An encoder body rides on a servo motor's shaft in bearings of its own. Something must stop it from turning, yet let it follow the shaft as that grows with heat or runs slightly out of true.

- Encoder body: two pads facing forward, with M2.5 threads 40 mm apart on the vertical. A nose 23.4 mm across sticks out ahead of them. Below the nose sits an LED, whose flange stands 0.3 mm ahead of the pads' plane and reaches 17.2 mm from the axis.
- Motor housing: two bosses facing rearward, with M3 threads 58 mm apart on the horizontal. Their faces lie 5 mm ahead of the pads.
- A cover's wall stands 34 mm from the axis.
- Against turning: at least 200 N m per radian.
- Along the shaft: at most 8 N per mm, either way, for about 0.1 mm of growth.
- No play and no wear. Up to 95 °C.
- 20,000 a year.

Play rules out a pin in a fork, so I use one piece of spring strip that bends. It is a flat ring, held by the body at top and bottom and by the housing at left and right. Between those four points it can bend and twist like a gimbal, while in its own plane it stays stiff.

The strip is hard 301 stainless, 0.3 mm thick, pierced and blanked, with the wings then formed across the grain. The ring is 44.6 mm outside and 35.6 inside, which clears the nose by 6 mm and the LED's flange by 0.6 mm.

Two wings, 12 mm wide, step forward to the bosses. The step is 4.7 mm, since the plate's own thickness makes up the rest of the 5. Its bends have an inner radius of 1.2 mm, four times the thickness, to spare the hard strip. The wings end 33 mm from the axis with rounded corners, inside the cover's wall.

I estimate 300 N m per radian against turning and 5 N per mm along the shaft; both are to be tested.

CAD program (FreeCAD, mm):

```python
"""Spring plate. A gimbal ring, held by the body on y and by its wings on x: 300 N m a radian against turning, 5 N a mm either way along the shaft.

z runs rearward from the ring's front face, which lies 0.3 mm ahead of the body's pads; y is up."""

import math
import FreeCAD as App
import Part
from FreeCAD import Vector

CLEARANCE = {2: 2.2, 2.5: 2.9, 3: 3.4, 4: 4.5, 6: 6.4}
FRAME_Z = 19
FRAME_L = 78.5
REAR_Z = FRAME_Z + FRAME_L
RING_END = 37.5
WING_SPAN = 58
WING_SCREW = 3
COVER_Z = REAR_Z + RING_END
ENCODER_Z = 132
ENCODER_NOSE_L = 8
PLATE_T = 0.3
PLATE_D = 44.6
PLATE_BORE = 35.6
PLATE_CIRCLE = 40
PLATE_SCREW = 2.5
WING_W, WING_STEP, WING_TIP, WING_BEND, WING_CORNER = 12, 23.8, 33, 1.2, 2


def polar(radius, angle):
    return radius * math.cos(math.radians(angle)), radius * math.sin(math.radians(angle))


def circle_of(diameter, count, first):
    return [polar(diameter / 2, first + 360 * k / count) for k in range(count)]


def at(x, z):
    """A point on the wing's side, from which its section is extruded."""
    return Vector(x, -WING_W / 2, z)


def bend(centre, radius, first, last):
    """The start, middle and end of an arc in the wing's section."""
    return [centre + at(*polar(radius, angle)) - at(0, 0) for angle in (first, (first + last) / 2, last)]


WING_HOLES = circle_of(WING_SPAN, 2, 0)
PLATE_HOLES = circle_of(PLATE_CIRCLE, 2, 90)
WING_DROP = ENCODER_Z + ENCODER_NOSE_L - PLATE_T - COVER_Z

t, inner, outer = PLATE_T, WING_BEND, WING_BEND + PLATE_T

# The disc has a flat as wide as the wing where each wing joins it
root = math.sqrt((PLATE_D / 2) ** 2 - (WING_W / 2) ** 2)
disc = Part.makeCylinder(PLATE_D / 2, t)
disc = disc.common(Part.makeBox(2 * root, 2 * PLATE_D, t, Vector(-root, -PLATE_D, 0)))

upper = at(WING_STEP - outer, -inner)
lower = at(WING_STEP + inner, outer - WING_DROP)
a = bend(upper, inner, 90, 0)
b = bend(lower, outer, 180, 270)
c = bend(lower, inner, 270, 180)
d = bend(upper, outer, 0, 90)
section = Part.Wire([
    Part.makePolygon([d[2], at(root, t), at(root, 0), a[0]]),
    Part.Arc(*a).toShape(),
    Part.makeLine(a[2], b[0]),
    Part.Arc(*b).toShape(),
    Part.makePolygon([b[2], at(WING_TIP, -WING_DROP), at(WING_TIP, t - WING_DROP), c[0]]),
    Part.Arc(*c).toShape(),
    Part.makeLine(c[2], d[0]),
    Part.Arc(*d).toShape(),
])
wing = Part.Face(section).extrude(Vector(0, WING_W, 0))
wing = wing.makeFillet(WING_CORNER, [edge for edge in wing.Edges
                                     if edge.CenterOfMass.x > WING_TIP - 0.01 and edge.BoundBox.YLength < 0.01])

plate = disc.multiFuse([wing, wing.mirror(Vector(0, 0, 0), Vector(1, 0, 0))]).removeSplitter()

bottom, depth = -WING_DROP - 1, WING_DROP + t + 2
cutters = [Part.makeCylinder(PLATE_BORE / 2, depth, Vector(0, 0, bottom))]
for holes, diameter in ((PLATE_HOLES, CLEARANCE[PLATE_SCREW]), (WING_HOLES, CLEARANCE[WING_SCREW])):
    for x, y in holes:
        cutters.append(Part.makeCylinder(diameter / 2, depth, Vector(x, y, bottom)))

result = plate.cut(cutters)
Part.show(result)
```
